A child squeezes this key with one or more fingers to make a toy walk. It sits in the finger opening of a handle. Datum: the outer face of the handle's wall at the middle of the key. The key sits 1.5 mm off the middle of the opening's length, so from there the wall curves forward by 3.7 mm at one end of the key and by 6.1 mm at the other.
- Window in the wall: 30.4 × 17.4 mm, corners 7.2 mm, wall 1.5 mm thick. The window is split along its length between two shells, so the key can be laid in before they close.
- Switch: its 3.4 mm plunger is centred behind the window, 3.4 mm behind the datum at rest, and travels 0.25 mm. A spring dome in the switch returns it.
- The opening is an oval, 40 mm long and 30 mm deep in front of the key's middle; 12 mm toward the first of these ends its far wall is only 27.8 mm from the datum, and 12 mm toward the other only 26.3 mm. Leave at least 20 mm for fingers.
- It must not fall out or be pulled out, nor hold the switch down by itself.
- 100,000 a year.

The key nearly fills its window at 30 × 17 mm, so a small hand can press it anywhere. Under a finger 12 mm from its middle it first rocks on the plunger, until the tabs bear on the wall, and works the switch after about 2 mm. It stands out 6.9 mm, which leaves 23 mm for the fingers at its middle, and its front edges are rounded to 5.5 mm. Toward the end where the wall curves more, 12 mm from the key's middle, 20 mm is left; a key that stood out 8 mm would leave only 19 mm there, 1 mm too little.

Two tabs, 4 mm wide, reach 1 mm behind the wall on the long sides. They are too wide for the window, so the key can't be pulled out; it is simply laid in before the shells close. The tabs begin 2.1 mm behind the datum, 0.6 mm clear of the wall's inner face. With that play the key floats on the plunger and never preloads the switch.

A solid block would sink as it cools. I mould it in ABS as a hollow cap with 1.2 mm walls. A 3.5 mm pin in its middle meets the plunger, and a rib across the cap ties the pin to the long walls. A 1.8 mm rib and a solid pin would still leave sink marks on the front: about 0.8 mm is the most that its 1.2 mm wall can hide. So the rib is 0.8 mm thick at the front, with 0.5° of draft on each side, and the pin is cored from behind with a 2.1 mm hole, drafted alike, that reaches the front wall and leaves the pin's own wall about 0.8 mm thick there.

The part in build123d (millimetres):

```python
"""Trigger."""

import math
from build123d import *

DRAFT = 1
FINE_DRAFT = 0.5
TRIGGER = (30, 17, 7, 6.9, 5.5)
KEY_CATCH = 2.1
KEY_BACK = 3.4
CUT = Mode.SUBTRACT


def level(z):
    return Plane.XY.offset(z)


def cone(wide, narrow, root, tip, place):
    seat = Plane((*place, root), x_dir=(1, 0, 0), z_dir=(0, 0, tip - root))
    return Solid.make_cone(wide / 2, narrow / 2, abs(tip - root), seat) if wide != narrow else Solid.make_cylinder(wide / 2, abs(tip - root), seat)


def boss(d, root, tip, *places, draft=FINE_DRAFT, lead=0):
    """Round bosses along z, d wide at the root and drafted toward the tip, which may have a lead-in."""
    end = d - 2 * abs(tip - root) * math.tan(math.radians(draft))
    for place in places or [(0, 0)]:
        stud = cone(d, end, root, tip, place)
        add(stud.chamfer(lead, None, stud.edges().filter_by(GeomType.CIRCLE).sort_by(Axis.Z, reverse=tip > root)[:1]) if lead else stud)


def bore(d, mouth, floor, *places, draft=0, lead=0):
    """Holes along z, d wide at the mouth, which may have a lead-in."""
    end = d - 2 * abs(floor - mouth) * math.tan(math.radians(draft))
    for place in places or [(0, 0)]:
        add(cone(d, end, mouth, floor, place), mode=CUT)
        if lead:
            add(cone(d + 2 * lead, d - lead, mouth, mouth + math.copysign(1.5 * lead, floor - mouth), place), mode=CUT)


def rib(width, length, root, tip, *places, corner=0, draft=DRAFT, mode=Mode.ADD):
    """Rectangular ribs or pockets along z, drafted toward the tip."""
    with BuildSketch(level(root)) as section:
        with Locations(*places):
            RectangleRounded(width, length, corner) if corner else Rectangle(width, length)
    extrude(section.sketch, amount=tip - root, dir=(0, 0, 1), taper=draft, mode=mode)


def key(width, height, corner, rise, edge):
    """A hollow push key; two tabs keep it in, with free play so that it never holds its switch down, and a ribbed pin presses its switch."""
    with BuildPart() as cap:
        for wall, mode in ((0, Mode.ADD), (1.2, CUT)):
            with BuildPart() as hull:
                for z, inset in ((-KEY_BACK, wall), (rise - wall, wall + 0.15)):
                    with BuildSketch(level(z)):
                        RectangleRounded(width - 2 * inset, height - 2 * inset, corner - inset)
                loft(ruled=True)
                fillet(hull.faces().sort_by(Axis.Z)[-1].edges(), edge - wall)
                if wall:
                    rib(0.8, height, rise, -KEY_BACK, (0, 0), draft=FINE_DRAFT, mode=CUT)
                else:
                    rib(4, height + 2.4, -KEY_BACK, -KEY_CATCH, (0, 0))
            add(hull.part, mode=mode)
        boss(3.5, rise - 1, -KEY_BACK)
        bore(2.1, -KEY_BACK, rise - 1.2, draft=FINE_DRAFT)      # cored up to the front wall, against sink marks
    return cap.part


result = key(*TRIGGER)
```
